At the inner end of a plug-in fan tray, this part clamps two 40 mm fans, guards them, steers the tray into its bay and carries a circuit board with its plug. Take the fans' rear face, at the tray's middle, as datum. The fans are centred 20.2 mm left and right, blades 9.4 mm inside; screws of 2.9 mm come at (±4.2, ±16) and (±36.2, ±16), except upper left, where a light pipe needs a slot 3.6 mm high. The bay's grooves take 1 mm sheet, 80.4 mm over the outer faces, up to a stop 28 mm behind; a key on each side, 9 mm high and 8.2 mm below the middle, reaches to 11 mm behind. The board's M3 spacers are on the left, 12.7 mm behind and 7 up, and 5.4 behind and 8 down. Two cable plugs, 4.2 x 8.7 mm, pass at 9.35 mm above and below the middle. The board's plug pushes with 25 N. Fingers must not reach the blades (ISO 13857). Volume: 60,000 a year.

The grooves fix the sheet at 1 mm. Galvanised DX51D, cut and bent in a progressive die, makes web and ears in one piece.

ISO 13857 allows slots of 6 mm where the reach is 10 mm; here it is 9.4 + 1 = 10.4 mm. Two rings of such slots a fan, with 1.5 mm spokes, leave about 700 mm² open.

The ears reach the stop with a sloped nose that finds the groove. Each has a notch 10 mm high for the 9 mm key. The left one has two coined countersinks, so the board's screws lie flush in the groove.

The outer screw holes lie close to the bends, so they run out sideways as slots and relieve the metal there. The upper left one also takes the light pipe. Windows of 5.6 x 9.5 mm pass the cable plugs.

A strip of web 5.5 mm wide is kept beside each ear. A wider one would carry the plug's push better but would cut further into the guard's slots.

The model, in CadQuery:

```python
"""Rear bracket. x runs right as seen from the tray's front, y to the rear, z up.
The origin is at the tray's middle on the fans' front face, 56 mm ahead of the brief's datum, their rear face."""

import math

import cadquery as cq

FAN = 40
FAN_PITCH = 40.4
HOLE_PITCH = 32
INLET_L, OUTLET_L = 32, 24
FAN_L = INLET_L + OUTLET_L
FAN_X = (-FAN_PITCH / 2, FAN_PITCH / 2)
CORNERS = [(x + a * HOLE_PITCH / 2, b * HOLE_PITCH / 2) for x in FAN_X for a in (-1, 1) for b in (1, -1)]
INNER = [c for c in CORNERS if abs(c[0]) < FAN / 2]
CLEAR_D = 3.4
BRACKET_T, BRACKET_BEND_R, BRACKET_W, BRACKET_H = 1, 0.8, 80.4, FAN
BEND_X, BEND_Y = BRACKET_W / 2 - BRACKET_T - BRACKET_BEND_R, FAN_L + BRACKET_T + BRACKET_BEND_R
EAR_TOP, EAR_R, SLOT_RUN = 14.2, 0.6, 4
EAR = [(BEND_Y, EAR_TOP), (65.2, EAR_TOP), (65.8, 16.3), (78.4, 16.3), (84, 7.2), (75, 1.4), (75, -3.2), (66.8, -3.2),
       (66.8, -13.2), (75, -13.2), (75, -BRACKET_H / 2), (BEND_Y, -BRACKET_H / 2)]
STRAPS = [(-BRACKET_H / 2, -17.8), (-4.5, EAR_TOP)]  # what is bent; a relief slot lies between
EAR_SCREWS, SINK_D, SINK_HOLE = [(68.7, 7), (61.4, -8)], 5.5, 4.1
GUARD_SLOTS, GUARD_H, SPOKE_W = [(13.1, 19.1), (6, 12)], 37.2, 1.5  # ISO 13857: slots of 6 stand 10 from the blades
STILE = 5.5  # the strip of web that carries an ear; it runs into the guard's ring
LEAD_WINDOW = (5.6, 9.5)
LEAD_WINDOW_R = 1.5
LEAD_WINDOW_Z = 9.35


def spanning(x0, x1, y0, y1):
    return [(x0, y0), (x1, y0), (x1, y1), (x0, y1), (x0, y0)]


def lead_windows():
    return (
        cq.Workplane("XZ", origin=(0, FAN_L, 0))
        .rarray(1, 2 * LEAD_WINDOW_Z, 1, 2)
        .rect(*LEAD_WINDOW)
        .extrude(-BRACKET_T)
        .edges("|Y")
        .fillet(LEAD_WINDOW_R)
    )


def guard_slots(inner, outer):
    """One ring of the right fan's finger guard, about the fan's axis."""
    return (
        cq.Sketch()
        .circle(outer)
        .circle(inner, mode="s")
        .polygon(
            spanning(LEAD_WINDOW[0] / 2 + 1.1 - FAN_X[1], BEND_X - STILE - FAN_X[1], -GUARD_H / 2, GUARD_H / 2),
            mode="i",
        )
        .rect(FAN, SPOKE_W, mode="s")
        .rect(SPOKE_W, FAN, mode="s")
        .vertices()
        .fillet(0.6)
    )


def bracket_web():
    """The flat web (x, z): finger guards, screw holes that run out into the bends, and windows for the leads."""
    slot_h = HOLE_PITCH - 2 * EAR_TOP
    web = (
        cq.Workplane("XZ", origin=(0, FAN_L, 0))
        .rect(2 * BEND_X, BRACKET_H)
        .extrude(-BRACKET_T)
        .pushPoints(INNER)
        .circle(CLEAR_D / 2)
        .cutBlind(-BRACKET_T)
        .rarray(FAN_PITCH + HOLE_PITCH + SLOT_RUN, HOLE_PITCH, 2, 2)
        .slot2D(SLOT_RUN + slot_h, slot_h)
        .cutBlind(-BRACKET_T)
        .cut(lead_windows())
    )
    for radii in GUARD_SLOTS:
        ring = (
            cq.Workplane("XZ", origin=(FAN_X[1], FAN_L, 0))
            .placeSketch(guard_slots(*radii))
            .extrude(-BRACKET_T)
        )
        web = web.cut(ring).cut(ring.mirror("YZ"))
    return web


def bend(low, high):
    """A quarter turn from the web's edge to the ear."""
    r, R, s = BRACKET_BEND_R, BRACKET_BEND_R + BRACKET_T, math.sqrt(0.5)
    return (
        cq.Workplane("XY", origin=(BEND_X, BEND_Y, low))
        .moveTo(0, -R)
        .threePointArc((R * s, -R * s), (R, 0))
        .lineTo(r, 0)
        .threePointArc((r * s, -r * s), (0, -r))
        .close()
        .extrude(high - low)
    )


side = (
    cq.Workplane("YZ", origin=(BRACKET_W / 2, 0, 0))
    .polyline(EAR)
    .close()
    .extrude(-BRACKET_T)
    .edges("|X")
    .filter(lambda e: e.Center().y > BEND_Y + 1)
    .fillet(EAR_R)
)
for low, high in STRAPS:
    side = side.union(bend(low, high))

bracket = bracket_web().union(side).union(side.mirror("YZ"))
bracket = (
    bracket.copyWorkplane(cq.Workplane("ZY", origin=(-BRACKET_W / 2, 0, 0)))
    .pushPoints([(z, y) for y, z in EAR_SCREWS])
    .cskHole(SINK_HOLE, SINK_D, 90, depth=2 * BRACKET_T)
)

result = bracket
```
